A stepper motor stands upright on this plate and turns a vertical ball screw through a flexible coupling. The plate must hold the motor's axis in line with the screw.

Datum: front face of an upright back plate, y = 0, forward negative; x from its middle. The screw's axis is at x 0, y −37.
- Back plate: M4 screws come through it at x ±12 and 5 mm dowels stand in it at x ±27, all at one height, 4 mm below the motor's face.
- Motor: NEMA 23, 56.4 mm square, 38.1 mm pilot, four M4 screws from above on a 47.14 mm square; 1.2 kg, up to 1.2 N·m.
- The coupling, 20 mm across, ends 9 mm below the motor's face.
- A sheet housing surrounds it: inner front face at y −66.8, sides at x ±45.8.

Make 400 a year; the part is hidden.

The 9 mm between coupling and motor limits the thickness, so the plate is 8 mm and leaves 1 mm above the coupling. Its rear edge butts on the back plate. Two dowels set the position and two M4 screws pull it tight. The motor's weight, 12 N at 37 mm, tips the plate about its lower rear edge, only 4 mm below the screws; each then pulls with about 55 N, which is little for M4.

The pilot bore is 38.2 mm and goes right through. It centres the motor and lets its shaft down to the coupling, which lies wholly below the plate. Four M4 threads take the motor's screws from above, so no nuts are needed underneath.

The plate is 62 mm wide and ends at y −66, 0.8 mm inside the housing. That still leaves 9.9 mm of metal in front of the bore.

Bore and dowel holes must agree closely, so it is milled from 6061-T6 plate and anodised.

The model, in CadQuery:

```python
"""Z motor plate, with a NEMA 23 face. The origin is on the screw's axis at the plate's underside, so the back plate's front face is at y = 37."""

import cadquery as cq


def both(half):
    return (-half, half)


PITCH = {3: 0.5, 4: 0.7, 5: 0.8, 6: 1, 8: 1.25}  # ISO metric coarse
RUN_OUT = 3  # pitches of tap drill below a blind thread
LEAD_IN = 0.4
DOWEL_L = 12
DOWEL_EASY = 5.03
MOTOR_BOLTS, MOTOR_PILOT = 47.14, 38.1
MOTOR_SEAT = MOTOR_PILOT + 0.1
MOTOR_WALL = 8
SCREW_Y = -37
MOTOR_PLATE_SCREW_XS = both(12)
MOTOR_PLATE_DOWEL_XS = both(27)
SLIDE_W = 62


def rear(body):
    """The plate's rear face, with its origin at mid-thickness."""
    return body.faces(">Y").workplane(origin=(0, -SCREW_Y, MOTOR_WALL / 2))


def tapped(body, size, depth, xs):
    """Blind threads in the rear face, with the tap drill running on below."""
    points = [(x, 0) for x in xs]
    body = rear(body).pushPoints(points).hole(size, depth)
    tap_drill = round(size - PITCH[size] + 0.01, 1)
    return rear(body).pushPoints(points).hole(tap_drill, depth + RUN_OUT * PITCH[size])


def dowel_holes(body, d, xs):
    """Reamed holes in the rear face with a lead-in, and a pointed pilot below."""
    body = rear(body).pushPoints([(x, 0) for x in xs]).cskHole(d, d + 2 * LEAD_IN, 90, DOWEL_L / 2 + 0.5)
    pilot, depth = round(d - 0.15, 1), DOWEL_L / 2 + 1.3
    drill = (
        cq.Workplane("XY", origin=(0, -SCREW_Y, MOTOR_WALL / 2))
        .polyline([(0, 0), (pilot / 2, 0), (pilot / 2, -depth), (0, -depth - 0.3 * pilot)])
        .close()
        .revolve(360, (0, 0), (0, 1))
    )
    for x in xs:
        body = body.cut(drill.translate((x, 0, 0)))
    return body


plate = (
    cq.Workplane("XY", origin=(0, -29, 0))
    .box(SLIDE_W, 29 - SCREW_Y, MOTOR_WALL, centered=(True, False, False))
    .edges("|Z and <Y")
    .fillet(3)
    .faces(">Z")
    .workplane(origin=(0, 0, MOTOR_WALL))
    .cskHole(MOTOR_SEAT, MOTOR_SEAT + 2 * LEAD_IN, 90)
    .faces(">Z")
    .workplane(origin=(0, 0, MOTOR_WALL))
    .rarray(MOTOR_BOLTS, MOTOR_BOLTS, 2, 2)
    .hole(4)
)
plate = tapped(plate, 4, 8, MOTOR_PLATE_SCREW_XS)
plate = dowel_holes(plate, DOWEL_EASY, MOTOR_PLATE_DOWEL_XS)

result = plate
```
